One length of an overhead fume manifold on a welding gantry.

- Datum: x = 0 where its axis meets that of the next duct, which leaves at a right angle, level, toward +y; z is up.
- That duct is 400 mm in outside diameter. At x = 3,600 another straight duct of the same diameter continues in line.
- Three vertical pipes, 130 mm outside, come up from below at x = 715, 1,995 and 3,065. They end 18 mm above the duct's lowest line.
- A bracket holds it from the side at x = 1,540, over a third of its round.
- Air: 2,400 m³/h at the x = 0 end, with up to 9 kPa of suction.
- Welding fume, indoors. The joints must be tight.
- Ten a year.

Both neighbours are 400 mm across, so this length keeps that diameter and the air meets hardly any step. At 2,400 m³/h it flows at 0.667 / 0.122 = 5.5 m/s. Pressure loss is low, but some dust will settle: welding fume wants about 10 m/s to carry it along, and toward the other end the air is slower still. So the duct has a cleaning opening of 300 × 200 mm at x = 2,530, midway between two pipes, in the side away from the next duct. A vacuum hose reaches both ends from there. The cover is 3 mm sheet, 380 mm long and 300 mm round the curve, rolled to fit the duct and laid on a 5 mm EPDM gasket. Eight M6 screws hold it in closed rivet nuts, which keep their holes tight, and the suction presses it on.

I use welded steel tube with a 3 mm wall. A long plain tube of that size collapses at about 2E/(1 − ν²) × (t/D)³ = 0.2 MPa, some twenty times the suction. That leaves room for three holes in its underside and the covered opening in its side.

The x = 0 end is sawn at 45°, so the corner is a plain mitre with no bought bend; the other end is square. The three 130 mm openings are cut with a hole saw, which cuts slightly over size and lets the pipes slide in for welding.

The model, in FreeCAD:

```python
"""Left duct."""

import FreeCAD as App
import Part
from FreeCAD import Vector

BAR_PITCH = 1070
BAR_XS = [BAR_PITCH * (k - 2.5) for k in range(6)]
DUCT_D = 400
DUCT_WALL = 3
DUCT_XS = (-3600, 3250)
DROP_D = 130
STATION_SHIFTS = (-210, 0, 0, 0, 0, 0)
HATCH, HATCH_X, HATCH_R = (300, 200), 2530, 20  # cleaning opening, midway between two drop pipes
HATCH_BOLTS = [(x, z) for x in (-170, 0, 170) for z in (-120, 0, 120) if x or z]  # round the opening, for its cover
RIVET_NUT = 9  # hole for a closed M6 rivet nut

DROP_XS = [x + shift for x, shift in zip(BAR_XS, STATION_SHIFTS)]
LENGTH = -DUCT_XS[0]


def rounded(w, h, r):
    box = Part.makeBox(w, DUCT_D, h, Vector(HATCH_X - w / 2, -DUCT_D, -h / 2))
    return box.makeFillet(r, [e for e in box.Edges if e.BoundBox.YLength > DUCT_D / 2])


def duct(length, drops):
    start, along = Vector(-DUCT_D, 0, 0), Vector(1, 0, 0)
    outer = Part.makeCylinder(DUCT_D / 2, length + 2 * DUCT_D, start, along)
    inner = Part.makeCylinder(DUCT_D / 2 - DUCT_WALL, length + 2 * DUCT_D, start, along)
    # mitred at the start, square at the end
    outline = Part.makePolygon([
        Vector(-DUCT_D, -DUCT_D, -DUCT_D),
        Vector(length, -DUCT_D, -DUCT_D),
        Vector(length, DUCT_D, -DUCT_D),
        Vector(DUCT_D, DUCT_D, -DUCT_D),
        Vector(-DUCT_D, -DUCT_D, -DUCT_D),
    ])
    trim = Part.Face(outline).extrude(Vector(0, 0, 2 * DUCT_D))
    tube = outer.cut(inner).common(trim)
    for x in drops:
        tube = tube.cut(Part.makeCylinder(DROP_D / 2, DUCT_D, Vector(x, 0, 0), Vector(0, 0, -1)))
    return tube


part = duct(LENGTH, drops=[x - DUCT_XS[0] for x in DROP_XS if x < 0])
part = part.cut(rounded(*HATCH, HATCH_R))
for x, z in HATCH_BOLTS:  # each square to the wall
    part = part.cut(Part.makeCylinder(RIVET_NUT / 2, DUCT_D, Vector(HATCH_X + x, 0, 0), Vector(0, -160, z)))

result = part
Part.show(result)
```
